When a child leans on a toy and shoves it along, this part must let the gear slip on the axle, then hold again by itself. Millimetres inward from the face of the axle's collar:
- Axle: 3 mm, with a cross knurl that stands 0.1 above this diameter, from 0 to 2.4. The part turns with it.
- A PA6 gear lies against the collar. Its web reaches from 0 to 1.2, with a 5.1 bore, and must run freely and stay captive.
- The web's inner face has 18 radial grooves, 0.9 wide at the face and 0.4 deep with 45° flanks, at radii 4.6 to 6.7.
- Room: the gear's cup, 13.7 across; another gear ends at 3.1.
- Slip torque 80 to 120 mN m; the stalled motor gives 73.
- Greased; 200,000 a year.

A coil spring and a loose plate would need more length than the 3.1 mm here, so the part is its own spring. A flat ring, 2 mm wide and 1 mm thick, hangs on two spokes from the hub. Two noses stand on it midway between the spokes, where it bends most easily.

The noses drop into opposite grooves. They are moulded 0.15 mm too high, so the gear keeps them pressed in. To slip, they lift another 0.3 mm. At 100 mN m each nose carries about 9 N sideways; on 45° flanks with some friction that takes about 6 N of spring force. The ring's thickness tunes it, and samples must be tested, since the lower limit is close to motor stall.

The 5 mm hub passes through the gear's bore and is pressed up to the collar. That keeps the gear captive with 0.05 mm play. Acetal springs back well and slides on PA6.

The part in CadQuery (millimetres):

```python
"""Clutch. A hub pressed on the axle up to its collar, and a flat spring ring on two spokes, whose back lies on z = 0. The z axis points outward, to the collar's face at z = 2.25. Its noses are drawn as moulded, before the gear presses them back."""

import cadquery as cq

OUTPUT_FACE = 2.5
OUTPUT_Y = 21.3
AXLE_D = 3
AXLE_STEP = 21
COLLAR_Y = OUTPUT_Y + OUTPUT_FACE
CLUTCH_HUB, CLUTCH_FLANGE, CLUTCH_RING, CLUTCH_SPOKE, CLUTCH_T, WEB_T = 5, 6.6, (4.6, 6.6), 3, 1, 1.2
DETENT_DEPTH = 0.3
DETENT_TIP = 0.3
DETENT_PRELOAD = 0.15
CLUTCH_PLAY = 0.05
CLUTCH_Y = COLLAR_Y - WEB_T - CLUTCH_PLAY - CLUTCH_T
PRESS = 0.04


def wedge(x0, x1, *corners):
    """A prism along x with corners (y, z)."""
    return cq.Workplane("YZ", origin=(x0, 0, 0)).polyline(corners).close().extrude(x1 - x0)


def detent(base, tip, width, start, end):
    """A ridge along x with flanks of 45 degrees, from the height base to its tip of that width."""
    foot = width / 2 + tip - base
    return wedge(start, end, (-foot, base), (foot, base), (width / 2, tip), (-width / 2, tip))


inner, outer = CLUTCH_RING
low, high = AXLE_STEP - CLUTCH_Y, COLLAR_Y - CLUTCH_Y
nose = CLUTCH_T + CLUTCH_PLAY + DETENT_DEPTH + DETENT_PRELOAD

spokes = cq.Workplane("XY").rect(CLUTCH_SPOKE, inner + outer).extrude(CLUTCH_T)
flange = cq.Workplane("XY").circle(CLUTCH_FLANGE / 2).extrude(CLUTCH_T)
body = (
    cq.Workplane("XY")
    .circle(outer)
    .circle(inner)
    .extrude(CLUTCH_T)
    .union(spokes)
    .union(flange)
    .edges("|Z")
    .filter(lambda e: abs(abs(e.Center().x) - CLUTCH_SPOKE / 2) < 0.01)
    .fillet(0.5)
)

hub = cq.Workplane("XY", origin=(0, 0, low)).circle(CLUTCH_HUB / 2).extrude(high - low)
ridge = detent(CLUTCH_T - 0.1, nose, DETENT_TIP, inner + 0.2, outer - 0.1)
body = body.union(hub).union(ridge).union(ridge.rotate((0, 0, 0), (0, 0, 1), 180))

bore = cq.Workplane("XY").circle((AXLE_D - PRESS) / 2).extrude(10, both=True)
lead_in = cq.Workplane(
    obj=cq.Solid.makeCone(AXLE_D / 2 - 0.05, AXLE_D / 2 + 0.25, 0.3, pnt=cq.Vector(0, 0, high - 0.3))
)

result = body.cut(bore).cut(lead_in)
```
